An ultrasonic probe rolls along a rail at up to 1,220 rpm, filled with water and glycol, and this is its flexible outer skin, through which the sound passes. Measured from the middle of its width, two hubs have shoulders at 45.5 mm each side, facing outward, from 105 to 123 mm in diameter, with a 105 mm spigot beyond. A clamp ring on each leaves a groove from 105 to 118 mm in diameter, 4.8 mm from the shoulder, and outside it a lip 1.6 mm from the shoulder. The axle runs 82 mm above the rail, whose head is 75 mm wide with 15 mm corners, and the skin must lie flat there for about 60 mm. It carries up to 162 N, and must stay tight from -15 to +40 °C. Transducers inside reach 65 mm from the axis. Output: 48 a year.

The skin must flex at every turn, seal, and let sound through, so I choose thermoplastic polyurethane, tough and thin. The wall is 2 mm.

At 176 mm in diameter the tyre is pressed in 6 mm at the working height, which gives a chord of 64 mm. Across, the tread is flat for 45 mm, as wide as the rail's top between its corners, and 25 mm shoulders lead into the side walls. With 162 N on 60 x 45 mm the fluid reaches 0.06 MPa, and the wall's hoop stress is 0.06 x 87/2 = 2.6 MPa.

Each bead is 3.5 mm thick and 6 mm deep. The rings squeeze bead and wall by a fifth, to 4.8 and 1.6 mm, and the groove leaves 3 mm outside the bead for it to bulge.

The 105 mm openings are much smaller than the inside, 172 mm, so it is moulded round a core that is taken out in pieces.

The part in FreeCAD (millimetres):

```python
"""Probe tyre. A polyurethane membrane; its beads are drawn as moulded, before the rings squeeze them."""

import math

import FreeCAD as App
import Part
from FreeCAD import Vector

PROBE_R, PROBE_W, PROBE_WALL, SIDEWALL_R = 88, 95, 2, 25
BEAD_R = 52.5
BEAD_W = 3.5
BEAD_H = 6
BEAD_V = PROBE_W / 2 - PROBE_WALL


def mirrored_in_z(half):
    """A turned profile from its upper half."""
    return half + [(p[0], -p[1], *p[2:]) for p in half[::-1]]


def outline(points):
    """A face in the XZ plane through corners (x, z), or (x, z, radius) where they are rounded."""
    corners = [Vector(p[0], 0, p[1]) for p in points]
    pieces = []
    for i, p in enumerate(points):
        corner = corners[i]
        if len(p) == 2:
            pieces.append((corner,))
            continue
        radius = p[2]
        back = (corners[i - 1] - corner).normalize()
        ahead = (corners[(i + 1) % len(corners)] - corner).normalize()
        inward = (back + ahead).normalize()
        angle = back.getAngle(ahead) / 2
        length = radius / math.tan(angle)
        middle = corner + inward * (radius / math.sin(angle) - radius)
        pieces.append((corner + back * length, middle, corner + ahead * length))

    edges = []
    for previous, piece in zip(pieces[-1:] + pieces[:-1], pieces):
        edges.append(Part.LineSegment(previous[-1], piece[0]).toShape())
        if len(piece) == 3:
            edges.append(Part.Arc(*piece).toShape())
    return Part.Face(Part.Wire(edges))


def turned(profile):
    """A body of revolution about z from corners (radius, z)."""
    return outline(profile).revolve(Vector(0, 0, 0), Vector(0, 0, 1), 360)


w, bead, top = PROBE_W / 2, BEAD_R + BEAD_W, BEAD_V + BEAD_H
half = [(PROBE_R - PROBE_WALL, BEAD_V, SIDEWALL_R - PROBE_WALL), (BEAD_R, BEAD_V), (BEAD_R, top, 1.2), (bead, top, 1.2), (bead, w, 0.5),
        (PROBE_R, w, SIDEWALL_R)]

result = turned(mirrored_in_z(half))
Part.show(result)
```
